- One sheet of the stator core in a gearless wheel motor; the whole stack is 50 mm long and gives 80 N m at peak.
- 282,000 a year: 94 in each motor, together with six more that also hold sensors.
- Outside it, 40 magnets turn with their faces at radius 73 mm. At 200 rpm the field alternates at 67 Hz.
- Inside it, a drum of 88.06 mm carries the stack by a press fit. The drum has one groove, 5.1 mm wide and 1.1 mm deep, at 180°.
- The winding has 36 coils, one to a tooth, each of ten turns of ten 0.55 mm strands. Every slot takes two coil sides, a 0.2 mm liner and a closing strip 6.1 mm wide and 1 mm thick.
- The wire is laid in from outside.

With this many sheets a stamping die pays at once. Coated M400-50A strip of 0.5 mm is thin enough for 67 Hz.

The outside is 145 mm, which leaves an air gap of 0.5 mm to the magnets. The 36 teeth have parallel flanks 5.5 mm apart, so the iron carries the same flux density along the tooth and the slot widens outward.

Two coil sides hold 200 × 0.2376 = 47.5 mm² of copper. The slot has about 100 mm² below its closing strip, a fill of 47%. The mouth is 3 mm wide: the strands pass through it, while the tooth tips hold the strip in. A radius of 1.6 mm rounds the slot's root and leaves 4.3 mm of iron to the bore.

One tab, 5 mm wide and 1 mm high, enters the drum's groove. At peak the tabs share 80/0.0435 = 1.8 kN, which is 18 N a sheet.

The model, in CadQuery:

```python
"""Lamination."""

import math
import cadquery as cq

RING_ID = 152
MAGNET_T = 3
AIR_GAP = 0.5
TEETH = 36
STATOR_D = RING_ID - 2 * (MAGNET_T + AIR_GAP)
STATOR_BORE_D = 88
SHEET_T = 0.5
TOOTH_W, SLOT_R, SLOT_TO, TIP_FROM, SLOT_MOUTH = 5.5, 1.6, 70.5, 71.3, 3
TAB_W = 5
TAB_H = 1
PITCH_ANGLE = 360 / TEETH
SLOT_LEAN = math.radians(PITCH_ANGLE / 2)


def slot_flank(x):
    """Half the width of a slot at x along its middle."""
    return x * math.tan(SLOT_LEAN) - TOOTH_W / 2 / math.cos(SLOT_LEAN)


# The slot's round root is tangent to both flanks
root_centre = (TOOTH_W / 2 + SLOT_R) / math.sin(SLOT_LEAN)
root_x = root_centre - SLOT_R * math.sin(SLOT_LEAN)
root_y = SLOT_R * math.cos(SLOT_LEAN)

slot = (
    cq.Workplane("XY")
    .moveTo(root_x, -root_y)
    .threePointArc((root_centre - SLOT_R, 0), (root_x, root_y))
    .lineTo(SLOT_TO, slot_flank(SLOT_TO))
    .lineTo(TIP_FROM, SLOT_MOUTH / 2)
    .lineTo(STATOR_D / 2 + 1, SLOT_MOUTH / 2)
    .lineTo(STATOR_D / 2 + 1, -SLOT_MOUTH / 2)
    .lineTo(TIP_FROM, -SLOT_MOUTH / 2)
    .lineTo(SLOT_TO, -slot_flank(SLOT_TO))
    .close()
    .extrude(SHEET_T)
    .val()
)
slots = (
    cq.Workplane("XY")
    .polarArray(0, PITCH_ANGLE / 2, 360, TEETH)
    .eachpoint(lambda loc: slot.moved(loc))
)

tab = (
    cq.Workplane("XY")
    .center(-STATOR_BORE_D / 2, 0)
    .rect(2 * TAB_H, TAB_W)
    .extrude(SHEET_T)
)

sheet = (
    cq.Workplane("XY")
    .circle(STATOR_D / 2)
    .circle(STATOR_BORE_D / 2)
    .extrude(SHEET_T)
    .union(tab)
    .cut(slots)
)

result = sheet
```
